This is the last wheel of a gripper's reducer, fixed to the output shaft. A 17-tooth pinion of module 0.5 drives it at a centre distance of 16 mm. The shaft is 8 mm, with a 2 x 2 x 6 mm parallel key standing 0.8 mm out of it. A spring clip and a shim of 10 mm outside diameter, 6 mm apart, hold the wheel along the shaft. Count z from the clip: the pinion's teeth reach up to z 4.9, and the housing's floor is at z 5.5, with a 16.5 mm hole round the shaft. Rated torque is 1.62 Nm. When the gripper closes on a rigid part at full speed it rises to about 4.5 Nm for a moment. The gears run in grease at up to 36 rpm. Quantity: 1,000 a year.

A centre distance of 16 mm and a 17-tooth pinion of module 0.5 leave 47 teeth for the wheel, on a pitch radius of 11.75 mm. At 1.62 Nm the teeth carry 138 N, and nearly three times that in a blow. I use 16MnCr5, turned, hobbed and case-hardened, with the bore ground afterwards.

The teeth are 5 mm wide and stop 0.5 mm short of the housing's floor. The shim lies inside the floor's 16.5 mm hole, so a hub of 12.5 mm diameter and 1 mm length reaches into the hole to meet it. Together they fill the 6 mm between clip and shim.

The key drives the wheel. Its side takes 1.62 Nm / 4 mm = 405 N on 0.8 x 6 mm, or 84 MPa, and about 235 MPa in a blow. The keyway is broached through, 2 mm wide, and leaves 0.2 mm above the key so that the bore alone centres the wheel.

CAD program (CadQuery, mm):

```python
"""Output wheel."""

from math import acos, cos, pi, radians, sin, tan
import cadquery as cq

EDGE = 0.3
LAST_M = 0.5
OUTPUT_TEETH = 47
BACKLASH = 0.03
OUTPUT_FACE, OUTPUT_HUB_D, OUTPUT_HUB = 5, 12.5, 1
KEY_W = 2
KEYWAY_TO = 5
SHAFT_D = 8


def gear_outline(module, teeth):
    """Involute spur teeth of 20 degrees, one of them on +X."""
    pitch_r, angle = module * teeth / 2, radians(20)
    base_r, root_r, tip_r = pitch_r * cos(angle), pitch_r - 1.25 * module, pitch_r + module

    def flank(r, tooth, side):
        roll = acos(base_r / r)
        half = (pi * module / 2 - BACKLASH) / (2 * pitch_r) + tan(angle) - angle - tan(roll) + roll
        turn = 2 * pi * tooth / teeth + side * half
        return r * cos(turn), r * sin(turn)

    outline = cq.Workplane("XY").moveTo(*flank(root_r, 0, -1))
    for k in range(teeth):
        if k > 0:
            outline = outline.lineTo(*flank(root_r, k, -1))
        outline = (
            outline.threePointArc(flank(pitch_r, k, -1), flank(tip_r, k, -1))
            .lineTo(*flank(tip_r, k, 1))
            .threePointArc(flank(pitch_r, k, 1), flank(root_r, k, 1))
        )
    return outline.close()


hub = cq.Workplane("XY").circle(OUTPUT_HUB_D / 2).extrude(OUTPUT_FACE + OUTPUT_HUB)
keyway = cq.Workplane("XY").box(KEYWAY_TO, KEY_W, OUTPUT_FACE + OUTPUT_HUB, centered=(False, True, False))

wheel = (
    gear_outline(LAST_M, OUTPUT_TEETH)
    .extrude(OUTPUT_FACE)
    .union(hub)
    .faces(">Z")
    .workplane()
    .hole(SHAFT_D)
    .faces(">Z")
    .edges(cq.selectors.RadiusNthSelector(0))
    .chamfer(EDGE)
    .cut(keyway)
)

result = wheel
```
